This rotor carries the twenty magnets of a vacuum robot's reach motor, each 22 x 13.6 x 3.5 mm and of 1.1 T, and passes 6 N m to a hollow shaft. Heights count from the shaft's end face, which is 46 mm across and has six M4 threads on a 38 mm circle, with a 3 mm dowel midway between two of them; the magnets lie from -18 to +4 mm with their crowns on 94 mm, and an encoder scale of 76 x 50 x 3 mm, with three M3 screws on 60 mm, seats at +18 mm. A 70 mm lock nut reaches up to -14 mm, a 28 mm shaft turns in the middle, and the fixed wall outside has a 94.9 mm bore, 86 mm above +16 mm; 300 a year work at 1e-7 mbar and are baked at 80 °C.

The magnets need iron behind them, and the vacuum allows no rust and no doubtful plating. Ferritic 430 stainless is magnetic and can stay bare. I turn the rotor in one piece and mill twenty flats on it, 87 mm across, which seat the magnets and set their pitch. A 1 mm lip stops them endwise.

Behind the flats the ring is 5.5 mm thick. Half a magnet's flux passes along it, at most 1.1 x 6.8 / 5.5 = 1.4 T.

The ring's 76 mm bore hangs over the lock nut with 3 mm to spare, so the two may overlap. A 5 mm web takes the six screws, and a recess 1 mm deep centres it on the shaft's end. Peak torque is only 6 / 0.019 = 316 N at the screw circle. Above the web, a 68 mm neck lifts the scale to its height; its 47 mm bore lets in the screw heads.

The part in build123d (millimetres):

```python
"""Reach rotor. Magnet yoke on the outer shaft; z = 0 at the magnets' lower end."""

import math
from collections import namedtuple
from build123d import *

Screws = namedtuple("Screws", "standard d length places thread_depth vented", defaults=[0, False])
FIT = 0.04
EDGE = 0.5
FINE_EDGE = 0.3
CAP_SCREW = "ISO4762"
SUNK_SCREW = "ISO10642"
PITCH = {2: 0.4, 2.5: 0.45, 3: 0.5, 4: 0.7, 5: 0.8}
CLEARANCE = {2: 2.4, 2.5: 2.9, 3: 3.4, 4: 4.5, 5: 5.5}
DOWEL_D = 3
FLANGE_T = 17
BOSS_H = 7
CAN_BOSS_H = 9
WEB_Z = 85
FOOT_Z = FLANGE_T + BOSS_H
REACH_Z = FOOT_Z + CAN_BOSS_H
STACK_H = 22
STACK_Z = 6
CAN_D = 96
POLES = 20
YOKE_D, YOKE_BORE, YOKE_WEB_T, YOKE_LIP, YOKE_SKIRT = 87, 76, 5, 1, 2
YOKE_NECK_D = 68
YOKE_NECK_BORE = 47
OUTER_BORE = 30
OUTER_TOP_D = 46
ROTOR_CIRCLE, ROTOR_PILOT_H = 38, 1
HEAD_T = 6
SCALE_BORE = 50
SCALE_T = 3
SCALE_CIRCLE = 60
SCALE_GAP, SCALE_PILOT_H = 1, 2
REACH_STACK_Z = REACH_Z + STACK_Z
REACH_SCALE_Z = WEB_Z - HEAD_T - SCALE_GAP - SCALE_T
REACH_WEB_Z = REACH_STACK_Z + STACK_H + YOKE_LIP
OUTER_TOP_Z = REACH_WEB_Z - YOKE_WEB_T


def polar(r, angle):
    return r * math.cos(math.radians(angle)), r * math.sin(math.radians(angle))


def circle(d, count, first=0):
    return [polar(d / 2, first + 360 * k / count) for k in range(count)]


ROTOR_SCREWS = Screws(CAP_SCREW, 4, 12, circle(ROTOR_CIRCLE, count=6), thread_depth=8.5, vented=True)
SCALE_SCREWS = Screws(SUNK_SCREW, 3, 8, circle(SCALE_CIRCLE, count=3), thread_depth=6, vented=True)
ROTOR_DOWEL = polar(ROTOR_CIRCLE / 2, 30)
DOWNWARD = (Align.CENTER, Align.CENTER, Align.MAX)


def level(z):
    """A face that looks up."""
    return Pos(0, 0, z)


def on(face, points):
    return [Pos(point) * face for point in points]


def half_section(*corners):
    """The half section of a turned piece from its corners (diameter, z) or (diameter, z, chamfer)."""
    spots = [Vector(c[0] / 2, c[1]) for c in corners]
    points = []
    for k, (corner, spot) in enumerate(zip(corners, spots)):
        neighbours = spots[k - 1], spots[(k + 1) % len(spots)]
        points += [spot + (n - spot).normalized() * corner[2] for n in neighbours] if len(corner) == 3 else [spot]
    with BuildSketch(Plane.XZ) as section:
        Polygon(*points, align=None)
    return section.sketch


def drilled(face, points, d, depth):
    with Locations(*on(face, points)):
        Cylinder(d / 2, depth, align=DOWNWARD, mode=Mode.SUBTRACT)


def tapped(face, screws):
    """Blind threads, with the tap drill three pitches deeper."""
    drilled(face, screws.places, screws.d, screws.thread_depth)
    drilled(face, screws.places, screws.d - PITCH[screws.d], screws.thread_depth + 3 * PITCH[screws.d])


def cleared(face, screws, depth):
    drilled(face, screws.places, CLEARANCE[screws.d], depth)


def yoke_outline():
    """One flat for each magnet."""
    with BuildSketch() as outline:
        RegularPolygon(YOKE_D / 2, POLES, major_radius=False, rotation=180 / POLES)
    return outline.sketch


def magnet_flats(z):
    with BuildSketch(Plane.XY.offset(z)) as waste:
        Circle(CAN_D / 2)
        add(yoke_outline(), mode=Mode.SUBTRACT)
    extrude(waste.sketch, STACK_H + YOKE_SKIRT, mode=Mode.SUBTRACT)


web, seat, scale = REACH_WEB_Z - REACH_STACK_Z, OUTER_TOP_Z - REACH_STACK_Z, REACH_SCALE_Z - REACH_STACK_Z
lip, pilot, top = YOKE_D + 2 * YOKE_LIP, SCALE_BORE - FIT, scale + SCALE_PILOT_H
with BuildPart() as rotor:
    revolve(half_section(
        (YOKE_BORE, -YOKE_SKIRT, EDGE), (lip, -YOKE_SKIRT), (lip, web), (YOKE_NECK_D, web),
        (YOKE_NECK_D, scale, FINE_EDGE), (pilot, scale), (pilot, top, FINE_EDGE), (YOKE_NECK_BORE, top), (YOKE_NECK_BORE, web),
        (OUTER_BORE, web), (OUTER_BORE, seat), (OUTER_TOP_D, seat), (OUTER_TOP_D, seat - ROTOR_PILOT_H),
        (YOKE_BORE, seat - ROTOR_PILOT_H)), Axis.Z)
    magnet_flats(-YOKE_SKIRT)
    cleared(level(web), ROTOR_SCREWS, YOKE_WEB_T)
    drilled(level(web), [ROTOR_DOWEL], DOWEL_D, YOKE_WEB_T)
    tapped(level(scale), SCALE_SCREWS)

result = rotor.part
```
